Design one plate that serves as both front and rear of a small robot's torso frame: 2,000 a year.

- Datum: midway between the hip roll axes; x across, z up, y outward from the frame's middle.
- Hip servos: axes at x ±34, z 0; end faces at y 20.25; cases 20 mm wide, leaning 30° inward from vertical. M2 threads 21 and 28 mm from the axis, 8 mm to each side. Their 19 mm discs must pass the plate when the servos are fitted, and then turn outside it.
- Deck above: underside at z 76, M2 screws at x ±27 and ±35, y 14.5.
- Covers below: M2 screws from beneath at x ±7, y 14.5, against z -2.5.
- Front: a flat battery, strapped by M2 screws at x ±40.5, z 29.
- Rear: a circuit board on four M3 posts, 63 x 42 mm, centred at z 45. A neck servo, x ±10, crosses the plate from z 35.5 up.
- A supply socket of 10.2 x 5.2 mm, two of its corners bevelled by 1.2 mm, passes near z 11.5 and its lead stays there.
- Each servo can twist with 1.67 N m.

One plate does both jobs if it carries the holes and cut-outs of both. It is 1.5 mm 5052-H32, laser-cut and bent, and lies flat on the servos' end faces, so the cases themselves space the frame.

- The lower edge is cut back in an arc of 12.5 mm radius about each hip axis, which clears the 19 mm discs by 3 mm.
- Three countersunk screws hold each servo, so no head stands under the battery.
- A notch 44 mm wide, open above z 34, lets the neck servo through. It leaves two columns, which carry the board's upper two posts.
- Two ears at the top and a 24 mm wide foot fold inward and take self-clinching M2 nuts for deck and covers. They stop 9.5 mm from the frame's middle, so two facing plates leave a 19 mm gap.
- A 16 mm hole at z 11.5 takes a grommet with a 12 mm bore. The socket, 11 mm across its corners, passes it.

The part in CadQuery (millimetres):

```python
"""Frame plate. Two of these sandwich the hip roll servos and hang under the deck; drawn as the front one, so outward is -y here"""

import math
import cadquery as cq

T = 1.5
CLINCH_HOLE = 4.2
HIP_X = 34
CASE_W = 20
CASE_H = 40.5
CASE_R = CASE_W / 2
FACE = CASE_H / 2
MID = 21
FAR = 28
ROW = 8
HORN_CLEAR = 12.5
WEB = CASE_R + 1
LUG = 10  # where the plate ends beside a servo's disc, measured along the case from the hip axis
SUNK_HOLE, SUNK_D = 2.4, 4.5  # countersinks for ISO 10642 M2
HIP_SPLAY = 30
DECK_Z = 76
FRAME_FOOT_X, FRAME_FOOT_Z, FRAME_HIP_X, FRAME_HIP_Z, FRAME_TOP_X = 12, -2.5, 45.5, (22, 36), 40
FRAME_NOTCH_X, FRAME_NOTCH_Z, FRAME_LIP, FRAME_SCREW_Y = 22, 34, 9.5, 14.5
FRAME_TOP_SCREWS, FRAME_FOOT_SCREW = (27, 35), 7
GROMMET_Z = 11.5
GROMMET_HOLE = 16
PACK_Z = 29
STRAP_SCREW_X = 40.5
BOARD_Z = 45
BOARD_HOLES = (63, 42)
STANDOFF_D = 4.2
SIDES = (-1, 1)
HIP_HOLES = [(MID, ROW), (FAR, ROW), (FAR, -ROW)]


def sin(degrees):
    return math.sin(math.radians(degrees))


def cos(degrees):
    return math.cos(math.radians(degrees))


def turned(point, angle, origin=(0, 0)):
    """A point of a sketch, turned about the origin and moved."""
    x, y, *radius = point
    return (origin[0] + x * cos(angle) - y * sin(angle), origin[1] + x * sin(angle) + y * cos(angle), *radius)


def hip_point(point, s=1):
    """Where a point of a hip roll servo's end face lies on the frame plates."""
    x, z, *radius = turned(point, 90 + HIP_SPLAY, (HIP_X, 0))
    return (s * x, z, *radius)


def flange(x, z, width, up):
    """A bend at the plate's edge at height z and the flange beyond it, centred on x; up is 1 or -1."""
    pivot_y = -FACE + T
    return (
        cq.Workplane("YZ", origin=(x, 0, 0))
        .moveTo(-FACE - T, z)
        .threePointArc((pivot_y - 2 * T * cos(45), z + up * 2 * T * sin(45)), (pivot_y, z + up * 2 * T))
        .lineTo(-FRAME_LIP, z + up * 2 * T)
        .lineTo(-FRAME_LIP, z + up * T)
        .lineTo(pivot_y, z + up * T)
        .threePointArc((pivot_y - T * cos(45), z + up * T * sin(45)), (-FACE, z))
        .close()
        .extrude(width / 2, both=True)
        .edges("|Z and >Y")
        .fillet(1.5)
    )


STRAP_SCREWS = [(s * STRAP_SCREW_X, PACK_Z) for s in SIDES]
BOARD_POSTS = [(u * BOARD_HOLES[0] / 2, v * BOARD_HOLES[1] / 2) for u in SIDES for v in SIDES]

low, high = FRAME_FOOT_Z + 2 * T, DECK_Z - 2 * T
ear, ear_x = FRAME_TOP_X - FRAME_NOTCH_X, (FRAME_TOP_X + FRAME_NOTCH_X) / 2

# half the outline; a third number rounds that corner
half = [
    (FRAME_FOOT_X, low),
    hip_point((LUG, WEB, 1)),
    hip_point((LUG, -WEB, 1)),
    (FRAME_HIP_X, FRAME_HIP_Z[0], 2),
    (FRAME_HIP_X, FRAME_HIP_Z[1], 2),
    (FRAME_TOP_X, FRAME_HIP_Z[1] + 6, 2),
    (FRAME_TOP_X, high),
    (FRAME_NOTCH_X, high),
    (FRAME_NOTCH_X, FRAME_NOTCH_Z, 4),
]
corners = half + [(-x, z, *r) for x, z, *r in reversed(half)]

plate = cq.Workplane("XZ", origin=(0, -FACE, 0)).polyline([c[:2] for c in corners]).close().extrude(T)
for x, z, radius in (c for c in corners if len(c) > 2):
    plate = plate.edges(cq.selectors.NearestToPointSelector((x, -FACE - T / 2, z))).fillet(radius)

plate = (
    plate.copyWorkplane(cq.Workplane("XZ", origin=(0, -FACE - T, 0)))
    .pushPoints([(s * HIP_X, 0) for s in SIDES])
    .hole(2 * HORN_CLEAR)
    .pushPoints([(x, BOARD_Z + z) for x, z in BOARD_POSTS])
    .hole(STANDOFF_D)
    .pushPoints(STRAP_SCREWS)
    .hole(CLINCH_HOLE)
    .pushPoints([(0, GROMMET_Z)])
    .hole(GROMMET_HOLE)
    .pushPoints([hip_point(p, s) for p in HIP_HOLES for s in SIDES])
    .cskHole(SUNK_HOLE, SUNK_D, 90)  # no screw head stands under the battery
)

for s in SIDES:
    plate = plate.union(flange(s * ear_x, high, ear, 1))
plate = plate.union(flange(0, low, 2 * FRAME_FOOT_X, -1))

flange_screws = [(s * x, -FRAME_SCREW_Y) for x in (*FRAME_TOP_SCREWS, FRAME_FOOT_SCREW) for s in SIDES]
plate = (
    plate.copyWorkplane(cq.Workplane("XY", origin=(0, 0, DECK_Z)))
    .pushPoints(flange_screws)
    .hole(CLINCH_HOLE)
)

result = plate
```
